Design the coil of an axial flux motor in which 18 of them sit side by side on a flat board, each in a 20° sector between radii 38.5 and 52 mm. Magnets covering radii 40 to 49 mm pass 3.41 mm above the board, and at least 0.6 mm of that must stay open. With the sector's centre line along +y, one end is soldered on that line at radius 43.5 mm and the other at radius 51 mm, 10° counter-clockwise, in the notch to the next coil; both ends arrive from the +x side. The motor needs about 24 turns and at most 0.1 ohm a coil at 20 °C, carries up to 6.2 A continuously and 17 A for seconds, and runs at 120 °C. Yearly need: 9,000.

Resistance decides the wire. About 1 m of 0.5 mm copper gives 0.0172 × 1 / 0.196 = 0.088 ohm, inside the 0.1 allowed.

The wire is self-bonding, wound on a trapezoid mandrel, then pressed and baked, so the block needs no bobbin to take up room. Five layers of five levels at 0.55 mm pitch make a band 2.75 mm wide and 2.75 mm high, which leaves 0.66 mm under the magnets. The flanks follow the sector, with 0.2 mm between neighbours.

Layers climb and descend in turn. Neighbouring layers change level on different sides, so no two wires cross and the height stays at five wires. The inner end runs loose round the window, two wires inside the first layer, and turns in to its pad with 1.6 mm bends. The outer end leaves the top level at a corner and drops into the notch. Counting the inner lead's run, that makes 23.7 turns.

The model, in CadQuery:

```python
"""Coil. One length of wire, wound and bonded, with both its leads."""

import math
import cadquery as cq

COILS = 18
COIL_PITCH = 360 / COILS
COIL_INNER = 38.6
COIL_OUTER = 51
COIL_SEAM = 0.2  # room for two coils of the thickest wire, even unpressed
WIRE_D = 0.5  # IEC 60317-38 grade 1B, class 200, 0.541 to 0.568 overall; only the copper is drawn
WIRE_PITCH = 0.55  # pressed to size while the bonding coat is soft; the enamel under it measures 0.544 at most
LAYERS = 5
LEVELS = 5  # wires above each other in a layer
MANDREL_CORNER = 0.5
LEAD_BEND = 1.6
LEAD_LAYER = -2  # the inner lead runs free round the window, two wires inside the first layer
LEAD_DROP = [(1.9, 0.2), (1.6, 0)]  # where the outer lead leaves the top level and reaches the board, from its joint's middle
WINDOW_JOINT_AT = 43.5
RIM_JOINT_AT = 51  # in the notch between two coils
BAND = LAYERS * WIRE_PITCH
COIL_H = LEVELS * WIRE_PITCH
RIGHT, OUTER, LEFT, INNER = range(4)  # the coil's sides, in the order of winding
LEAD_TIP = 0.6  # past the joint's middle
RIM_JOINT = cq.Location((0, 0, 0), (0, 0, 1), COIL_PITCH / 2) * cq.Location((0, RIM_JOINT_AT, 0))


def side_line(side, inset):
    """A side of the coil, inset from its outline, as (a, b, c) of a x + b y = c."""
    half = math.radians(COIL_PITCH / 2)
    return {
        RIGHT: (math.cos(half), -math.sin(half), -COIL_SEAM / 2 - inset),
        OUTER: (0, 1, COIL_OUTER - inset),
        LEFT: (-math.cos(half), -math.sin(half), -COIL_SEAM / 2 - inset),
        INNER: (0, 1, COIL_INNER + inset),
    }[side]


def crossing(first, second):
    (a, b, c), (d, e, f) = first, second
    return (c * e - b * f) / (a * e - b * d), (a * f - c * d) / (a * e - b * d)


def wire_line(side, layer):
    return side_line(side, BAND - (layer + 0.5) * WIRE_PITCH)


def at_rim_joint(x, y, z):
    return cq.Vector(*(RIM_JOINT * cq.Location((x, y, z))).toTuple()[0])


def winding():
    """The wire's centre line from the window joint to the rim joint, as (corner, bend radius).

    Layers climb and descend in turn. Each changes level on another side than its neighbours, and
    steps outward at the corner before that side, so that no two wires cross."""
    low, top = WIRE_PITCH / 2, COIL_H - WIRE_PITCH / 2
    tightest = MANDREL_CORNER + WIRE_PITCH / 2
    path = [
        (cq.Vector(-LEAD_TIP, WINDOW_JOINT_AT, low), 0),
        (cq.Vector(*crossing((0, 1, WINDOW_JOINT_AT), wire_line(RIGHT, LEAD_LAYER)), low), LEAD_BEND),
        (cq.Vector(*crossing(wire_line(RIGHT, LEAD_LAYER), wire_line(OUTER, LEAD_LAYER)), low), LEAD_BEND),
        (cq.Vector(*crossing(wire_line(OUTER, LEAD_LAYER), wire_line(LEFT, 0)), low), tightest),
    ]
    side, layer, level = LEFT, 0, 0
    while (side, layer, level) != (OUTER, LAYERS - 1, LEVELS - 1):
        ahead = (side + 1) % 4
        full = level == (0 if layer % 2 else LEVELS - 1)
        next_layer = layer + (full and ahead == (OUTER - layer) % 4)
        corner = cq.Vector(*crossing(wire_line(side, layer), wire_line(ahead, next_layer)), low + level * WIRE_PITCH)
        path.append((corner, tightest + layer * WIRE_PITCH))
        side, layer = ahead, next_layer
        if side == (OUTER - layer) % 4:
            level += -1 if layer % 2 else 1
    path += [(at_rim_joint(*at, height), tightest) for at, height in zip(LEAD_DROP, (top, low))]
    path.append((at_rim_joint(-LEAD_TIP, 0, low), 0))
    return path


def bent(path):
    """Straights and arcs through a list of (corner, bend radius)."""
    edges = []
    at = path[0][0]
    for (before, _), (corner, radius), (after, _) in zip(path, path[1:], path[2:]):
        arriving, leaving = (corner - before).normalized(), (after - corner).normalized()
        setback = radius * math.tan(arriving.getAngle(leaving) / 2)
        bend_start = corner - arriving * setback
        edges.append(cq.Edge.makeLine(at, bend_start))
        at = corner + leaving * setback
        edges.append(cq.Edge.makeTangentArc(bend_start, arriving, at))
    edges.append(cq.Edge.makeLine(at, path[-1][0]))
    return cq.Wire.assembleEdges(edges)


path = bent(winding())
result = (
    cq.Workplane("YZ", origin=(-LEAD_TIP, WINDOW_JOINT_AT, WIRE_PITCH / 2))
    .circle(WIRE_D / 2)
    .sweep(path, transition="transformed", clean=False)
)
```
